In a 12 kV breaker pole, this conductor joins a fixed copper terminal to the contact stem that moves above it. Positions are from the vertical pole axis and the terminal's seat.

- Terminal: its seat faces down, 42 mm wide, from 28 to 60 mm behind the axis. Two M8 threads lie 39 behind it, 10 to each side.
- Stem: a clamp 36 mm across on the axis. Its underside is 32 above the seat and rises by up to 10. An M12 stud enters it from below.
- The stud's 20 mm neck stands on the axis. At assembly a 29 mm washer comes up with it, to lie below the clamp.
- Room: a well 108 mm across, less four 45 mm bosses centred 45 sideways and 40 fore and aft. A push rod 56 across rises to 12 below the seat.
- 630 A; 25 kA for 4 s; 10,000 operations; air up to 40 °C.
- Yearly need: 3,600.

Between the terminal's end and the clamp's rim there are only 10 mm, too little to bend in. So the band runs forward under the clamp, turns up in a loop of 12 mm inside radius and comes back to the clamp from the front.

It is a stack of 160 copper foils, each 0.05 mm thick. Loose foils are 160² times softer in bending than a solid 8 mm bar. Both ends are press-welded solid, as they are bolted joints.

The strip is 40 x 8 = 320 mm², so 630 A is 2 A/mm². A fault warms it by about (25,000/320)² x 4 x 0.0084 = 205 K, an estimate still to be tested.

The lower run crosses the pole axis, so it has a 30 mm eye that lets the 29 mm washer through. In a 40 mm strip that would leave 10 mm of copper. Cheeks widen the band to 72 there, with 21 mm of copper on each side, level with the eye's centre. Where they taper, only 18.4 mm is left between eye and edge, so the narrowest section is 2 x 18.4 x 8 = 294 mm². By the same sum a fault warms that spot by about 243 K, and the test must cover it too. The band's underside stays 4 mm above the raised push rod.

CAD program (OpenSCAD, mm):

```openscad
// Flexible band. Copper foils, press-welded solid at both ends. From the terminal they pass round the stud's neck and turn back under the stem clamp.

$fn = 96;

SIDES = [-1, 1];
BAND_W = 40;
BAND_T = 8;
BAND_SCREWS = [for (s = SIDES) [s * 10, -39]];
LOOP_Y = 27;
LOOP_R = 12;
BAND_EYE = 30;
BAND_CHEEK = [36, 12];
CHEEK_R = 12;
CLAMP_D = 36;
END_R = BAND_W / 2 - BAND_SCREWS[1][0];
CLEAR_M8 = 9;  // ISO 273
CLEAR_M12 = 13;

half = BAND_W / 2;
lap = 1;  // the loop runs this far into both ends

// A strip from y = end, with rounded corners, to the loop.
module strip(end) {
    hull() {
        for (s = SIDES)
            translate([s * (half - END_R), end + END_R])
                circle(END_R);
        translate([-half, 0])
            square([BAND_W, LOOP_Y]);
    }
}

// The wider part round the eye.
module cheeks() {
    turn = atan2(BAND_CHEEK[0] - half, LOOP_Y - BAND_CHEEK[1]);
    hull() {
        square([BAND_W, 2 * LOOP_Y], center = true);
        for (sx = SIDES, sy = SIDES)
            translate([sx * (BAND_CHEEK[0] - CHEEK_R), sy * (BAND_CHEEK[1] - CHEEK_R * tan(turn / 2))])
                circle(CHEEK_R);
    }
}

module terminal_end() {
    difference() {
        union() {
            strip(BAND_SCREWS[1][1] - END_R);
            cheeks();
        }
        circle(d = BAND_EYE);
        for (c = BAND_SCREWS)
            translate(c)
                circle(d = CLEAR_M8);
    }
}

module clamp_end() {
    difference() {
        strip(-CLAMP_D / 2);
        circle(d = CLEAR_M12);
    }
}

// Side view of the loop, about its centre.
module loop_profile() {
    outer = LOOP_R + BAND_T;
    intersection() {
        difference() {
            circle(outer);
            circle(LOOP_R);
        }
        translate([0, -outer])
            square([outer, 2 * outer]);
    }
    for (z = [-outer, LOOP_R])
        translate([-lap, z])
            square([lap, BAND_T]);
}

// the foils lie loose between the ends, and are drawn as one solid
union() {
    translate([0, 0, -BAND_T])
        linear_extrude(BAND_T)
            terminal_end();
    translate([0, LOOP_Y, LOOP_R])
        rotate([90, 0, 90])
            linear_extrude(BAND_W, center = true)
                loop_profile();
    translate([0, 0, 2 * LOOP_R])
        linear_extrude(BAND_T)
            clamp_end();
}
```
